- Insulates the upper part of a spacecraft's aluminium drum, which must lose little heat to space.
- The drum is 625 mm in outside radius, and its top edge is 783 mm above the separation plane, z = 0.
- Four ledges stick out of the drum below; their upper faces are at z = 616.5.
- In each quarter a cable grommet with a 26 mm lip stands at 3 degrees, z = 712, and a plug socket with a nut 42 mm across its corners at 32 degrees, z = 725.
- Outside it, cables run round the drum at 685 mm radius.
- Vacuum and sunlight; no mechanical load. The blanket may swell to about 3 mm there.
- Needed: enough to go once round one drum.

In vacuum only radiation matters, so the blanket is a stack of twelve aluminised polyimide layers, 0.25 mm thick when pressed flat. The parts list says PET only because that is the shop's nearest grade.

Going round in one piece would mean 3.9 m of floppy stack to line up with eight fittings. A quarter is 982 mm long and has just one grommet and one socket to meet, and four like pieces close the ring. The joints fall at 45 degrees and every 90 from there, away from both fittings.

The strip is 160 mm high. It starts 6 mm above the ledges, which leaves room for the swelling, and ends level with the drum's top. The openings are 30 mm for the grommet and 50 mm for the nut, so 2 and 4 mm stay free round them.

A laser cuts the whole stack in one pass. It is then wrapped on and tacked with transfer tape.

CAD program (build123d, mm):

```python
"""Drum hood blanket. z = 0 is its lower edge, 622.53 above the separation plane.
The quarter from 45 to 135 degrees is drawn, so its openings stand at 93 and 122."""

import math
from functools import cache
from build123d import *

PLATE = 9.53
SHELL = 4.76
DECK_Z = 140  # top of the lower deck
UPPER_Z = 789  # underside of the upper deck
DECK_ISOLATOR_T = 6
FLANGE_Z = UPPER_Z - DECK_ISOLATOR_T  # top of the drum
DRUM_R = 625
DRUM_SEAM = 45
DRUM_Z = DECK_Z + PLATE
DRUM_GAP = 0.05
BUSH_D = 22
BUSH_LIP = 2
RIM_CABLE_ANGLE = 32
RIM_CABLE_Z = 725
RIM_FLANGE_D = 38
BLANKET_T = 0.25  # twelve layers, drawn pressed flat; in vacuum they loft to 3
BLANKET_GAP = 3
HOLDER_ANGLE = 3
PERCH_Z = 607
PULLER_LEAD_Z = 712


def at(r, angle, z=0):
    """A place on a circle about the spin axis: x points outward."""
    return Rot(0, 0, angle) * Pos(r, 0, z)


PULLER_HOLES = [(HOLDER_ANGLE + q, PULLER_LEAD_Z - DRUM_Z) for q in (90, 180)]
RIM_HOLES = [(RIM_CABLE_ANGLE + q, RIM_CABLE_Z - DRUM_Z) for q in (90, 180)]
DRUM_SPAN = 180 - math.degrees(DRUM_GAP / DRUM_R)
OUTWARD = Rot(0, 90, 0)  # turns z onto the radius


def half_ring(width, height, holes=(), span=DRUM_SPAN):
    """A strip round the drum, from its seam and as far as span, which is half of the way unless told: outside it if the width is positive, with holes of (angle, height, diameter)."""
    with BuildPart() as ring:
        with BuildSketch(Plane.XZ.rotated((0, 0, DRUM_SEAM))):
            with Locations((DRUM_R + width / 2, height / 2)):
                Rectangle(abs(width), height)
        revolve(axis=Axis.Z, revolution_arc=span)
        for a, z, d in holes:
            with Locations(at(DRUM_R, a, z) * OUTWARD):
                Cylinder(d / 2, 4 * SHELL, mode=Mode.SUBTRACT)
    return ring.part


HOOD_Z = PERCH_Z + PLATE + 2 * BLANKET_GAP  # the strip's lower edge, 6 above the ledges
HOOD_H = FLANGE_Z - HOOD_Z
HOOD_HOLES = [(a, z + DRUM_Z - HOOD_Z, d) for holes, d in ((PULLER_HOLES, BUSH_D + 4 * BUSH_LIP), (RIM_HOLES, RIM_FLANGE_D + 4 * BLANKET_GAP))
              for a, z in holes[:1]]
HOOD_SPAN = DRUM_SPAN - 90  # a quarter, with one grommet and one socket


@cache
def make_drum_hood_blanket():
    return half_ring(BLANKET_T, HOOD_H, HOOD_HOLES, HOOD_SPAN)


result = make_drum_hood_blanket()
```
